In a short crank drive, this part joins the motor's magnet ring to the rotor shaft and must leave room for a brake inside the ring. It passes 3.2 N m at peak, at about 830 rpm. The yearly need is 360.

Datum: the shoulder on the shaft, z towards the brake.

- Shaft: seat ground to 8.025 mm, z -5.1 to 0, against a 10 mm collar.
- Magnet ring: bore 51 mm, z -3.5 to 13.5, bonded; it needs a stop at its upper end.
- Brake: fixed, 44 mm across, from z 0.5 to 17.5.
- Encoder magnet on the shaft's end: 6 mm across, z -8 to -5.5.
- Circuit board: top face at z -10.9, with plugs that enter from the side under the rotor.
- Sealed, dry space.

The brake fills the middle of the magnet ring, which leaves a thin cup as the only shape. Its wall is 2.5 mm thick, with a 45.94 mm bore that clears the brake by about 1 mm. The floor is also 2.5 mm and stays 0.5 mm below the brake.

A 14 mm hub under the floor lengthens the shaft fit to 4.6 mm. The bore is 7.98 mm on an 8.025 mm seat. This press fit is estimated to carry at least 5 N m against the 3.2 N m peak, still to be tested, and needs no key.

The outside is 50.94 mm, which leaves a glue line of 0.03 mm all round. A 1 mm rim at the top stops the ring.

Aluminium 6061-T6 keeps the inertia low. Hub and magnet seat are turned in the first chucking; the hollow follows, held on that seat. The surface stays plain.

The model, in build123d:

```python
"""Rotor cup. Its back stands 8.4 over the board, and the brake lies inside it. The shaft's shoulder, the brief's datum, lies at z = 17.5 here; z points the same way."""

from collections import namedtuple
from build123d import *

Z = Vector(0, 0, 1)
PRESS = 0.02
BOND = 0.06
LEAD = 0.4  # lead-in chamfer
Motor = namedtuple("Motor", "outside stack long gap bore rim")
BIG_MOTOR = Motor(85, 13, 24, 63, 51, 2.2)
DRIVE_STATOR = 16
DRIVE_SHAFT = (12, 17.5, 22, 37.8)


def point(frame, x=0, y=0, z=0):
    return (frame * Pos(x, y, z)).position


def heading(frame, way=Z):
    return point(frame, *way) - frame.position


HERE = Location()


def outline(points, r=0):
    """A closed outline; r rounds every corner, and a third number in a point rounds that one."""
    with BuildSketch(mode=Mode.PRIVATE) as sketch:
        ring = [tuple(p[:2]) for p in points]
        if sum(a[0] * b[1] - b[0] * a[1] for a, b in zip(ring, ring[1:] + ring[:1])) < 0:
            ring.reverse()
        Polygon(*ring, align=None)
        for p in points:
            if radius := p[2] if len(p) > 2 else r:
                fillet(sketch.vertices().sort_by_distance((p[0], p[1], 0))[0], radius)
    return sketch.sketch


def turned(profile, mode=Mode.ADD, frame=HERE):
    """Revolves an outline of (diameter, z) about the frame's z."""
    section = outline([(p[0] / 2, *p[1:]) for p in profile]).moved(frame * Plane.XZ.location)
    revolve(section.faces(), Axis(frame.position, heading(frame)), mode=mode)


d, (end, floor, *_), top = BIG_MOTOR.bore - BOND, DRIVE_SHAFT, DRIVE_STATOR + BIG_MOTOR.stack + 2
with BuildPart() as cup:
    turned([(8 - PRESS, end + 0.5), (14, end + 0.5), (14, floor - 2.5), (d - 1, floor - 2.5), (d, floor - 2), (d, top), (d + 4, top), (d + 4, top + 1), (d - 5, top + 1), (d - 5, floor), (8.8, floor), (8 - PRESS, floor - LEAD)])

result = cup.part
```
